Six of these close the sides of a spraying drone's hub, between the arms. The hub is two plates, each 2 mm thick and 40 mm apart, held by their own posts, so the panel carries no load. Take the middle of the panel as datum. Each plate has two round-ended slots for it, 23.5 x 1.8 mm overall, centred 50 mm to either side. Arm fittings leave 154 mm of length between them. Nothing may stand proud of the plates' outer faces. The electronics inside need at least 900 mm2 of open area per side, and no opening may admit a 12 mm finger. The panel has to drop in without fasteners while the hub is open. Spray and rain reach it. We need 1,800 a year.

An unloaded flat closure that locates in slots can be a single routed sheet. I choose phenolic laminate, 1.5 mm thick, which enters a 1.8 mm slot freely and does not corrode.

The body is 152 x 40 mm. Two 20 mm tabs on each long edge reach 2 mm into the plates and end flush with them; once the top plate is on, the panel is trapped. The cutter leaves a 1.2 mm radius beside each tab, so the root is 22.4 mm long. A 1.5 mm sheet finds 22.7 mm in the round-ended slot, so the radius goes in too.

The vents are eight columns in three rows: six columns 5 mm wide and one of 8 mm at each end, with heights of 5, 13 and 5 mm. That opens about 1,030 mm2. The widest opening is 8 mm, too narrow for the finger. Bars of at least 4 mm remain between openings.

The part in build123d (millimetres):

```python
"""Side panel."""

from build123d import *

PLATE_T, HUB_GAP = 2, 40
PANEL_L = 152
PANEL_T = 1.5
TAB_AT = 50
TAB_L = 20
VENT_PITCH, VENT_W, VENT_END_X, VENT_END_W = 11.2, 5, 40.5, 8
VENT_H, VENT_ROW, VENT_ROW_H, VENT_FILLET = 13, 13, 5, 1.2
VENT_COLUMNS = [(-VENT_END_X, VENT_END_W), *[((k - 2.5) * VENT_PITCH, VENT_W) for k in range(6)], (VENT_END_X, VENT_END_W)]
VENT_ROWS = [(-VENT_ROW, VENT_ROW_H), (0, VENT_H), (VENT_ROW, VENT_ROW_H)]

with BuildPart() as panel:
    with BuildSketch() as blank:
        Rectangle(PANEL_L, HUB_GAP)
        with Locations((TAB_AT, 0), (-TAB_AT, 0)):
            Rectangle(TAB_L, HUB_GAP + 2 * PLATE_T)
        # The cutter's radius runs out beside each tab.
        fillet([v for v in blank.vertices() if abs(v.Y) == HUB_GAP / 2 and abs(v.X) < PANEL_L / 2], VENT_FILLET)
        for x, w in VENT_COLUMNS:
            for y, h in VENT_ROWS:
                with Locations((x, y)):
                    RectangleRounded(w, h, VENT_FILLET, mode=Mode.SUBTRACT)
    extrude(amount=PANEL_T)

result = panel.part
```
